Fitters reach the cables inside a robot's cast base through a window in its side. In service the window must be closed against chips and oil mist.

- The window is 112 mm wide and 40 mm high, its centre 1 mm below that of a flat upright pad about 160 mm wide and 70 mm high.
- From the pad's centre, M5 threads, 11 mm deep, lie at ±70 mm across and ±26 mm up and down.
- The pad's lower edge stands on the floor plate, and the part must come off without scraping it.
- A knee may press on it with 250 N.
- Number needed: 400 a year.

A flat plate closes a flat pad against chips. Laid on dry it doesn't keep out oil mist: between screws up to 140 mm apart, sheet and casting can gape by tenths of a millimetre. So a gasket of closed-cell NBR foam, 2 mm thick, is stuck to the plate's back after coating, cut to the plate's outline with its four holes and the window. It is a piece of its own; the program leaves 1 mm for it between pad and plate. DC01 sheet is cheap and takes a powder coat, and the laser cuts outline and holes in one go. Tumbling takes off the burrs that a fitter's hand would meet.

The knee sets the thickness. The soft gasket gives way along the window's edges, so the plate is reckoned as carried only at the screws, 140 mm apart. Over its full height of 68 mm, 3.04 mm sheet then sees 250 × 140 / 4 / (68 × 3.04² / 6) = 84 MPa. DC01 takes a lasting bend only from about 140 MPa.

At 160 × 68 mm the plate covers nearly the whole pad. It ends 1 mm above the floor plate, so it comes away freely. It laps the window by 13 mm or more above and below and by 24 mm at the ends. Corners are rounded to 3 mm.

Four 5.5 mm holes give the M5 screws play. With the gasket squeezed to 1 mm, a screw 12 mm long then has 8 mm of thread in the casting and doesn't touch bottom. Once the foam touches the pad, each screw gets a turn and a quarter more: at 0.8 mm a turn, that takes the foam from 2 mm to 1 mm. Foam keeps little pull on the screws, so they go in with medium-strength thread lock.

The part in build123d (millimetres):

```python
"""Side cover. z = 0 is the top of the floor plate and x = 0 the pad's middle, so the pad's centre is at z = 35. The pad's face lies at y = -232; the cover's outside looks to -y."""

import math
from build123d import *

THICK = 3.04
GASKET = 1  # room for the foam gasket behind the plate: 2 mm thick, squeezed to this
CLEAR = {3: 3.4, 4: 4.5, 5: 5.5, 6: 6.6, 8: 9, 10: 11, 12: 13.5, 16: 17.5, 20: 22}
NEAR = (0, -1, 0)


def spot(x, y, z, way):
    """A place whose z points the given way: out of the face that a hole enters or a screw bears on."""
    return Plane((x, y, z), x_dir=(0, 1, 0) if way[0] else (1, 0, 0), z_dir=way).location


def grid(at, xs, ys):
    return [at * Pos(x, y, 0) for x in xs for y in ys]


def lifted(spots, z):
    return [s * Pos(0, 0, z) for s in spots]


def both(size):
    return -size, size


def across(y):
    """The plane through y that the side views are drawn in: sketch x is x, sketch y is z, its normal points to the near side."""
    return Plane((0, y, 0), x_dir=(1, 0, 0), z_dir=NEAR)


def turn_at(a, b, c):
    """The directions into and out of corner b, and the angle by which the line turns left there."""
    u, v = (Vector(*b[:2]) - Vector(*a[:2])).normalized(), (Vector(*c[:2]) - Vector(*b[:2])).normalized()
    return u, v, math.atan2(u.cross(v).Z, u.dot(v))


def outline(*corners):
    """A flat face through corners (x, y) or (x, y, radius)."""
    runs = []
    for a, b, c in zip([corners[-1], *corners], corners, [*corners[1:], corners[0]]):
        point, r = Vector(*b[:2]), b[2] if len(b) > 2 else 0
        u, v, turn = turn_at(a, b, c)
        leg = r * math.tan(abs(turn) / 2)
        runs.append((point - u * leg, point + (v - u).normalized() * (r / math.cos(turn / 2) - r), point + v * leg) if r else (point,))
    edges = []
    for run, following in zip(runs, runs[1:] + runs[:1]):
        edges += [Edge.make_three_point_arc(*run)] * 1 if len(run) > 1 else []
        edges += [Edge.make_line(run[-1], following[0])] if (following[0] - run[-1]).length > 1e-6 else []
    face = Face(Wire(edges))
    return face if face.normal_at().Z > 0 else -face


def rectangle(x0, x1, y0, y1, r=0):
    return outline((x0, y0, r), (x1, y0, r), (x1, y1, r), (x0, y1, r))


def turned(*profile):
    """A solid about z through (diameter, z)."""
    return Solid.revolve(Face(Wire.make_polygon([(d / 2, 0, z) for d, z in profile])), 360, Axis.Z)


def rod(d, z0, z1):
    return turned((0, z0), (d, z0), (d, z1), (0, z1))


def sheet(plane, face, thickness):
    extrude(plane * face, thickness, dir=plane.z_dir)


def pierced(spots, d, depth=15):
    """Holes that the laser cuts."""
    add([s * rod(d, -depth, 1) for s in spots], mode=Mode.SUBTRACT)


SIDE_BOSS, SIDE_Y, SIDE_H = 80, -232, 70
SIDE_SCREWS = grid(spot(0, SIDE_Y, SIDE_H / 2, NEAR), both(SIDE_BOSS - 10), both(SIDE_H / 2 - 9))

with BuildPart() as cover:
    sheet(across(SIDE_Y - GASKET), rectangle(*both(SIDE_BOSS), 1, SIDE_H - 1, 3), THICK)
    pierced(lifted(SIDE_SCREWS, GASKET + THICK), CLEAR[5])

result = cover.part
```
